Weed and grit must stay out of the flooded tail of an underwater vehicle, where a tube swings in a round opening. Ten flexible closures a year are needed. All positions are measured aft from the swing centre.
- Opening: 36 mm across, with an edge 3 mm thick from 28 to 31 mm.
- Swinging tube: a groove 13 mm across and 3 mm wide, centred at 25.5 mm, between lands of 14.4 mm. Behind them the tube is 12 mm across.
- The tube swings 15° in any direction, all day, and the closure must hardly resist it.
- A hub 15 mm across begins at 44.5 mm and swings with the tube. It goes on after the closure.
- Sea water on both sides at equal pressure; sun on deck.
- Fitted from behind by hand, without clamps or glue.

At 15° the groove moves 25.5 x sin 15° = 6.6 mm sideways. A flat diaphragm would have to stretch by that much. A fold can roll instead, so I run a 1 mm wall back from the opening, round a fold of 4.5 mm mean radius, and forward again to the tube. The fold ends at 38.5 mm, ahead of the hub.

With no pressure across it, 1 mm of chloroprene is enough, and it stands sea water and sun. The outer end buttons into the opening: a 1 mm lip in front of the edge and a low tapered bead behind it. The inner bead is 12.3 mm in bore on a 13 mm groove, so it grips by stretching about 6%. Passing the 14.4 mm land stretches it 17%, which fingers manage.

It is compression moulded between two turned halves, a cheap tool for ten a year, and strips off the core.

The part in build123d (millimetres):

```python
"""Neck boot. Buttons into the opening and into the groove on the swinging tube; its rolling fold lets the tube swing.

Y runs forward along the axis, and the swing centre lies at y = -82.
"""

from build123d import *

CONE_L = 113
MOUTH_R = 18
MOUTH_L = 3
BOOT_WALL, BOOT_FOLD_Y, BOOT_FOLD_R = 1, -115.5, 4.5
BOOT_SEAT_R, BOOT_SEAT_Y, BOOT_SEAT_L, BOOT_STRETCH = 6.5, -107.5, 3, 0.35

w, y, lip, grip = BOOT_WALL, BOOT_FOLD_Y, MOUTH_L - CONE_L, BOOT_SEAT_R - BOOT_STRETCH
inner, front, back = MOUTH_R - w - 2 * BOOT_FOLD_R, BOOT_SEAT_Y + BOOT_SEAT_L / 2, BOOT_SEAT_Y - BOOT_SEAT_L / 2
with BuildPart() as part:
    with BuildSketch():
        with BuildLine():
            Polyline((MOUTH_R - w, y), (MOUTH_R - w, lip + w), (MOUTH_R + w, lip + w), (MOUTH_R + w, lip), (MOUTH_R, lip), (MOUTH_R, -CONE_L),
                     (MOUTH_R + 0.6, -CONE_L), (MOUTH_R + 0.6, -CONE_L - w), (MOUTH_R, -CONE_L - 2 * w), (MOUTH_R, y))
            TangentArc((MOUTH_R, y), (inner, y), tangent=(0, -1))
            TangentArc((MOUTH_R - w, y), (inner + w, y), tangent=(0, -1))
            Polyline((inner, y), (inner - 0.5, back), (grip, back), (grip, front), (inner + 0.5, front), (inner + w, y))
        make_face()
    revolve(axis=Axis.Y)

result = part.part
```
